Sachets are cut from a film band 85 mm wide by a rotary blade, 130 mm long, against a fixed one. Design the fixed blade, 300 a year plus spares. It sees 24,000 cuts a shift and up to 360 N at the edge.

Measure outward from the rotary blade's axis. That blade sweeps a radius of 42 mm, and the two edges should just touch, with the fixed edge level with the axis. The blade lies on a shelf 5 mm below that level. The shelf starts 48 mm out and ends at an upstand 78 mm out, and it already slopes by 1.5° along the band for a scissor cut. It has three M5 holes, 45 mm apart, 62 mm out. Two M4 screws through the upstand push the blade forward. It must be possible to regrind it and set it again.

The blade needs a hard edge that can be moved forward as it is ground away. I use O1 tool steel, laser-cut from flat stock 5.3 mm thick with 0.3 mm to spare along the front, hardened to 60 HRC and then ground on both faces to 5 mm and along the front to its final width. The bevel is ground last, so no scale or soft skin from hardening is left on either side of the edge.

It is 130 mm long, like its partner, and 32 mm wide, which leaves 4 mm between its back and the upstand. The 40° bevel runs back 5.9 mm under the edge. The edge overhangs the shelf by 6 mm, so the full thickness begins just where the shelf does. A land of 0.02 mm is left at the edge.

Three slots, 5.5 mm wide with 3 mm between their end centres, fit over the M5 screws. From the first setting the blade can go 2 mm forward for regrinding and 1 mm back. The M4 screws bear on its plain rear edge.

The model, in FreeCAD:

```python
"""Fixed blade, drawn level in the machine's coordinates: the rotary blade's axis runs along y at x = 112, z = 657, and outward is +x."""

from math import radians, tan

import FreeCAD as App
import Part
from FreeCAD import Vector

FILM_X = 145
SPAN = 66  # a centre distance in the machine, from which the rotary blade's axis is placed
LEFT_X = FILM_X - SPAN / 2
MAIN_Z = 525  # height from which the rotary blade's axis is placed
CUTTER_Z = MAIN_Z + 2 * SPAN


def hull(a, b, r, z):
    """The face round two circles of radius r, b lying along +x from a."""
    (ax, ay), (bx, by) = a, b
    left = Part.Arc(Vector(ax, ay + r, z), Vector(ax - r, ay, z), Vector(ax, ay - r, z))
    bottom = Part.LineSegment(Vector(ax, ay - r, z), Vector(bx, by - r, z))
    right = Part.Arc(Vector(bx, by - r, z), Vector(bx + r, by, z), Vector(bx, by + r, z))
    top = Part.LineSegment(Vector(bx, by + r, z), Vector(ax, ay + r, z))
    return Part.Face(Part.Wire([c.toShape() for c in (left, bottom, right, top)]))


KNIFE_X, KNIFE_Z = (160, 190, 202), (632, CUTTER_Z - 5, 688)  # knife bar: inside, upstand, outside; bottom, seat, top
BLADE_Y, BLADE_T, BLADE_R, BLADE_GAP = (-142, -12), 5, 42, 0.01  # a sachet 26 thick passes between the rotary blade's shaft, 32 in diameter, and the fixed edge; the M4 screws close the gap until the edges just touch
BLADE_BEVEL, BLADE_LAND = 40, 0.02  # of both cutting edges
BEVEL_W = (BLADE_T - BLADE_LAND) / tan(radians(BLADE_BEVEL))
BLADE_SCREWS = [sum(BLADE_Y) / 2 + k * 45 for k in (-1, 0, 1)]

edge, low = LEFT_X + BLADE_R + BLADE_GAP, KNIFE_Z[1]
section = [
    (edge, CUTTER_Z),
    (edge, CUTTER_Z - BLADE_LAND),
    (edge + BEVEL_W, low),
    (KNIFE_X[1] - 4, low),
    (KNIFE_X[1] - 4, CUTTER_Z),
]
points = [Vector(x, BLADE_Y[0], z) for x, z in section]
blade = Part.Face(Part.makePolygon(points + points[:1])).extrude(Vector(0, BLADE_Y[1] - BLADE_Y[0], 0))
for y in BLADE_SCREWS:
    slot = hull((KNIFE_X[0] + 13, y), (KNIFE_X[0] + 16, y), 2.75, low)
    blade = blade.cut(slot.extrude(Vector(0, 0, CUTTER_Z - low)))

result = blade
Part.show(result)
```
